A rotary encoder of 116 g has to be held in line with the shaft of a measuring wheel, and this part carries it. Seen from the front and measured from the shaft's axis, two spacer pillars, 8 mm thick with M4 screws, end 17 mm left and 16 mm up, and 17 mm right and 16 mm down; the encoder comes from behind, with a body 38 mm across, a centring spigot 20 mm across and 4 mm long, and three M3 threads 7 mm deep on a 30 mm circle, one of them straight below. A flexible coupling, 16 mm across, ends 5 mm in front of the pillars' ends, and a sheet cover stands 32 mm to the right of the axis; loads are the encoder's weight and slight bearing drag, indoors and dry, for 120 pieces a year.

With about 1 N to carry, the plate is shaped by its holes. It is 48 x 46 mm, which leaves 4.75 mm of steel outside the pillar holes and 8 mm of air to the cover.

The thickness is 3 mm. An M3 x 8 screw then still enters the encoder by 5 mm, and the 4 mm spigot stands only 1 mm proud, 4 mm short of the coupling.

S235 plate is cut by laser, with all screw holes in the same pass: 3.4 mm for the encoder and 4.5 mm for the pillars. Only the centre hole is then bored, to 20.2 mm, because it sets where the encoder sits. That leaves 0.1 mm on each side, and the pillar holes leave another 0.25 mm round their M4 screws, so the encoder could sit 0.35 mm off the axis. The pillar screws are therefore tightened last, when the coupling is clamped on both shafts and has drawn the encoder into line; the small rest is taken up by the flexible coupling.

The pillar screws lie 23.3 mm from the axis, so their 7 mm heads pass the encoder's body by 0.8 mm. The corners are rounded to 4 mm and the plate is blackened.

The part in CadQuery (millimetres):

```python
"""Encoder plate. The origin is on the shaft's axis, at the pillars' ends; seen from the front, X points right, Y down and Z away."""

import cadquery as cq

PLAY = 0.1  # slides
CLEAR = {3: 3.4, 4: 4.5, 5: 5.5, 6: 6.6, 8: 9, 10: 11}  # ISO 273
ENCODER_SPIGOT = 20
ENCODER_PLATE_Y = (65, 68)
ENCODER_PILLARS = [(-17, -16), (17, 16)]

thickness = ENCODER_PLATE_Y[1] - ENCODER_PLATE_Y[0]

result = (
    cq.Workplane("XY")
    .rect(48, 46)
    .extrude(thickness)
    .edges("|Z")
    .fillet(4)
    .faces(">Z")
    .workplane(origin=(0, 0, 0))
    .hole(ENCODER_SPIGOT + 2 * PLAY)
    .polarArray(30 / 2, 90, 360, 3)
    .hole(CLEAR[3])
    .pushPoints(ENCODER_PILLARS)
    .hole(CLEAR[4])
)
```
